The lower half of a camera case that hangs under a small quadcopter; one each, 100,000 a year. Sizes are in mm from the ground under the aircraft's centre: x forward, y left, z up.

- Upper half: meets it at z 13.3, 35.3 long (x -22 to 13.3) and 26.8 wide. Two 1.4×5 screws come from below.
- Circuit board 32.2×23.4×0.8, underside z 10.4. Holes of 1.6 for the screws at (-17.5, -8.4), (8.4, 8.4); holes of 1.5 at (-17.5, 8.4), (8.4, -8.4).
- microSD card under the board, 11 wide, centred on x -6.5, in a socket 12 wide and 1.4 high that ends at y 11. The card ends at y 15 and is pulled out by finger.
- Lens head: trunnions 3 thick on the line x 18.5, z 13.3, with rubber rings of 1 mm cord between its sides (y ±4.5) and the case. They must be squeezed to hold its angle.
- Its flat cable, 6 wide, enters through the front wall.
- The board's lead, three wires 0.7 thick and 2 apart, leaves through the right side at x -4.5, in a notch 0.6 high in the upper half. The two halves must pinch it.
- Keep above z 5.

I mould this half in ABS with 1.2 mm walls, and its floor lies at z 7.

Two towers carry the board at its screw holes, with wells that sink the screw heads. Two pegs support the other corners, and their 1.3 mm pins pass through the board to locate both it and the upper half.

In front, two cheeks form the lower halves of the lens head's bearings, 3.25 mm in bore. Splitting the bearings at z 13.3 lets the head drop in from above with no separate caps. The cheeks' inner faces stand at y ±5.3, which leaves 0.8 mm for a 1 mm ring, so each is squeezed by 0.2 mm. A bevel at the split leads the rings in.

A notch 14 mm wide, open to the side and below, bares the last 4 mm of the card for a fingernail. A cut-out in the front wall, 8 mm wide, passes the flat cable with 1 mm to spare on each side. The rim of the right wall stays plain: it closes the upper half's 0.6 mm notch on the lead's 0.7 mm wires, so each is pinched by 0.1 mm.

The model, in build123d:

```python
"""Camera tub."""

import math
from functools import cache
from build123d import *

COVER_WALL = 1.2
DRAFT = 1
SHUT_OFF = 3  # lean of the edges at which the halves of a mould slide shut on each other
CLEAR_D = 1.6
WELL_D = 3
TOWER_D = 4.8
TOWER_FLOOR = 1
BOARD_T = 0.8
CASE_TAIL, CASE_NOSE, CASE_HALF, CASE_Z, SPLIT_Z = -22, 13.3, 13.4, 7, 13.3
TILT_X = 18.5
TRUNNION_D = 3
CHEEK_Y = 5.3
CHEEK_T = 1.4
CHEEK_R = 4.4
CHEEK_H = 4.5
FORK_LEAD, FORK_LEAD_H = 0.4, 0.9  # lead-in for the friction rings
CAMERA_BOARD_Z = 10.4
CAMERA_SCREWS, CAMERA_PEGS, DOWEL_HOLE = [(-17.5, -8.4), (8.4, 8.4)], [(-17.5, 8.4), (8.4, -8.4)], 1.5
LEAD_X, LEAD_GAP = -4.5, 0.6
NECK_W = 6
TAIL_WAY = (11.5, 16.3)
CARD_X = -6.5
NOTCH_W, NOTCH_Y = 14, 10  # finger notch round the card, open below


def tan(angle):
    return math.tan(math.radians(angle))


def block(x0, x1, y0, y1, z0, z1):
    return Solid.make_box(x1 - x0, y1 - y0, z1 - z0, Plane((x0, y0, z0)))


def post(x, y, d, z0, z1, draft=DRAFT):
    """A round boss or core pin, d across at z0, that widens toward z1."""
    plane = Plane((x, y, z0), z_dir=(0, 0, z1 - z0))
    if not draft:
        return Solid.make_cylinder(d / 2, abs(z1 - z0), plane)
    return Solid.make_cone(d / 2, d / 2 + abs(z1 - z0) * tan(draft), abs(z1 - z0), plane)


def pad(x0, x1, y0, y1, z0, z1, draft=DRAFT, r=0):
    """A rib, wall or pocket with the given plan at z0, that widens toward z1."""
    wide, narrow = (z1, z0) if draft > 0 else (z0, z1)
    grow = max(abs(z1 - z0) * tan(draft), 0)
    with BuildPart() as drafted:
        with BuildSketch():
            if r:
                RectangleRounded(x1 - x0 + 2 * grow, y1 - y0 + 2 * grow, r + grow)
            else:
                Rectangle(x1 - x0 + 2 * grow, y1 - y0 + 2 * grow)
        extrude(amount=abs(z1 - z0), taper=abs(draft))
    return Plane(((x0 + x1) / 2, (y0 + y1) / 2, wide), x_dir=(1, 0, 0), z_dir=(0, 0, narrow - wide)) * drafted.part.solid()


def along_y(x, z, d, y0, y1):
    return Solid.make_cylinder(d / 2, y1 - y0, Plane((x, y0, z), x_dir=(1, 0, 0), z_dir=(0, 1, 0)))


def both_sides(*shapes):
    return [*shapes, *(shape.mirror(Plane.XZ) for shape in shapes)]


def case_body(z, wall):
    """Half of the camera case, from the split to the height z."""
    return pad(CASE_TAIL + wall, CASE_NOSE - wall, wall - CASE_HALF, CASE_HALF - wall, SPLIT_Z, z + math.copysign(wall, SPLIT_Z - z), -DRAFT, 1.4 - wall * 0.75)


def fork_lead(z):
    """Bevels the inner edges of two cheeks at the split, so that they squeeze the friction rings as they close."""
    deep = SPLIT_Z + math.copysign(FORK_LEAD_H, z - SPLIT_Z)
    with BuildPart() as lead:
        with BuildSketch(Plane.YZ.offset(TILT_X - 3.2)):
            Polygon((-CHEEK_Y - FORK_LEAD, SPLIT_Z), (CHEEK_Y + FORK_LEAD, SPLIT_Z), (CHEEK_Y, deep), (-CHEEK_Y, deep), align=None)
        extrude(amount=CHEEK_R + 4, dir=(1, 0, 0))
    return lead.part


def cheeks(z):
    """The two half bearings of the lens head, from the split toward the height z."""
    with BuildPart() as cheek:
        with BuildSketch(Plane.XZ.offset(-CHEEK_Y)) as side:
            up = math.copysign(1, z - SPLIT_Z)
            Polygon(*[(CASE_NOSE - 0.5, SPLIT_Z), (TILT_X + CHEEK_R, SPLIT_Z), (TILT_X + CHEEK_R - 0.4, SPLIT_Z + up * CHEEK_H), (CASE_NOSE - 0.5, SPLIT_Z + up * CHEEK_H)][::int(up)], align=None)
            fillet(side.vertices().group_by(Axis.X)[1], 2.4)
        extrude(amount=CHEEK_T, dir=(0, 1, 0))
        add(pad(0, 30, CHEEK_Y, CHEEK_Y + CHEEK_T, SPLIT_Z, z, -DRAFT / 2), mode=Mode.INTERSECT)
        add([along_y(TILT_X, SPLIT_Z, TRUNNION_D + 0.25, 0, 10), fork_lead(z)], mode=Mode.SUBTRACT)
    return both_sides(cheek.part)


def case_notches():
    """Ways through the split for the sensor's flexible tail, and for the lead, which the two halves pinch."""
    way = [pad(CASE_NOSE - 2, CASE_NOSE + 1, -NECK_W / 2 - 1, NECK_W / 2 + 1, z, SPLIT_Z, SHUT_OFF) for z in TAIL_WAY]
    return [*way, block(LEAD_X - 2.6, LEAD_X + 2.6, -CASE_HALF - 1, 2 - CASE_HALF, SPLIT_Z, SPLIT_Z + LEAD_GAP)]


def card_notch():
    """Bares the card's end and its nail ridge, from the side and from below."""
    return pad(CARD_X - NOTCH_W / 2, CARD_X + NOTCH_W / 2, NOTCH_Y, CASE_HALF + 3, CAMERA_BOARD_Z + BOARD_T, CASE_Z - 1, SHUT_OFF, 2)


@cache
def make_camera_tub():
    with BuildPart() as tub:
        add(case_body(CASE_Z, 0))
        fillet(tub.faces().sort_by(Axis.Z)[0].edges(), 0.5)
        add(case_body(CASE_Z, COVER_WALL), mode=Mode.SUBTRACT)
        add(cheeks(CASE_Z))
        add([post(x, y, TOWER_D, CAMERA_BOARD_Z, CASE_Z + 0.5) for x, y in CAMERA_SCREWS])
        add([post(x, y, 2.4, CAMERA_BOARD_Z, CASE_Z + 0.5) for x, y in CAMERA_PEGS])
        add([post(x, y, DOWEL_HOLE - 0.2, CAMERA_BOARD_Z, CAMERA_BOARD_Z + 2.4, 0) for x, y in CAMERA_PEGS])  # locate the board and the lid
        for x, y in CAMERA_SCREWS:
            add([post(x, y, WELL_D, CAMERA_BOARD_Z - TOWER_FLOOR, CASE_Z), post(x, y, CLEAR_D, CASE_Z, CAMERA_BOARD_Z, 0)], mode=Mode.SUBTRACT)
        add([*case_notches(), card_notch()], mode=Mode.SUBTRACT)
    return tub.part


result = make_camera_tub()
```
